A vertical 70 mm spindle carries the turning head of a spraying robot. Where it leaves the body, this part steadies it and keeps cement water out. Heights count from the top face of the body's bottom plate.

- Plate: 5 mm thick and welded, so its hole may lie slightly off the spindle's axis. Hole 121 mm; four 9 mm holes on a 146 mm circle.
- Bearing 6014: 70 x 110 x 20 mm. The spindle slides in it, and its weight is carried elsewhere.
- Shaft seal: 70 x 90 x 10 mm.
- Below, the head's hub is 102 mm across, turns with the spindle, and reaches up to 11 mm under the datum.
- Side load up to 1 kN, turning with the head.
- Spray and rebound from below. Ten a year.

Bearing, seal and hub share one axis, so the part is turned from C45 hollow bar and zinc plated.

A 164 x 10 mm flange rests on the plate, with four M8 threads for screws from below. The spigot under it is 120 mm in a 121 mm hole. This play lets the housing settle on the spindle's true centre before the screws are tightened.

The bearing sits above the plate, on a shoulder 10 mm up. Since the load travels round the outer ring, the seat is 0.04 mm tight; a loose ring would creep. The wall round it is 8 mm.

The seal lies below the bearing. Under it the bore opens to 104 mm and reaches 24 mm below the datum, round the hub. The hub enters by 13 mm with a 1 mm gap all round, and 3 mm stays free above it. Spray must climb this narrow gap before it meets the seal's lip.

The part in CadQuery (millimetres):

```python
"""Bearing housing."""

import cadquery as cq

BODY_H = 650
BASE_T = 8
PILLAR_L = 305
BASE_Z = -BODY_H - BASE_T
BOTTOM_Z = BASE_Z - PILLAR_L
STEADY, SEAL = (70, 110, 20), (70, 90, 10)  # 6014 bearing; shaft seal
STEADY_GRIP = 0.04  # the load runs round the outer ring, so its seat is tight
HOUSING_D, HOUSING_FLANGE, HOUSING_PCD, HOUSING_SPIGOT, HOUSING_UP, HOUSING_DOWN = 126, (164, 10), 146, 120, 32, 24
LABYRINTH_D = 104
STEADY_Z = BOTTOM_Z + HOUSING_UP - 2 - STEADY[2]


def make_bearing_housing():
    """Its flange rests on z = 0: steady bearing above, lip seal and labyrinth below."""
    (flange, t), spigot, r = HOUSING_FLANGE, HOUSING_SPIGOT / 2, HOUSING_D / 2
    seat, floor, seal, mouth = (STEADY[1] - STEADY_GRIP) / 2, STEADY_Z - BOTTOM_Z, SEAL[1] / 2, -HOUSING_DOWN
    section = [
        (LABYRINTH_D / 2, mouth), (spigot - 1, mouth), (spigot, mouth + 1), (spigot, 0),
        (flange / 2, 0), (flange / 2, t - 1), (flange / 2 - 1, t), (r, t),
        (r, HOUSING_UP - 1), (r - 1, HOUSING_UP), (seat + 1, HOUSING_UP), (seat, HOUSING_UP - 1),
        (seat, floor), (seat - 5, floor), (seat - 5, floor - 2), (seal - 4, floor - 2),
        (seal - 4, SEAL[2] - 8), (seal, SEAL[2] - 8), (seal, -7), (seal + 1, -8), (LABYRINTH_D / 2, -8),
    ]
    return (
        cq.Workplane("XZ")
        .polyline(section)
        .close()
        .revolve(360, (0, 0, 0), (0, 1, 0))
        .copyWorkplane(cq.Workplane("XY", origin=(0, 0, t)))
        .polarArray(HOUSING_PCD / 2, 45, 360, 4)
        .hole(8)
    )


result = make_bearing_housing()
```
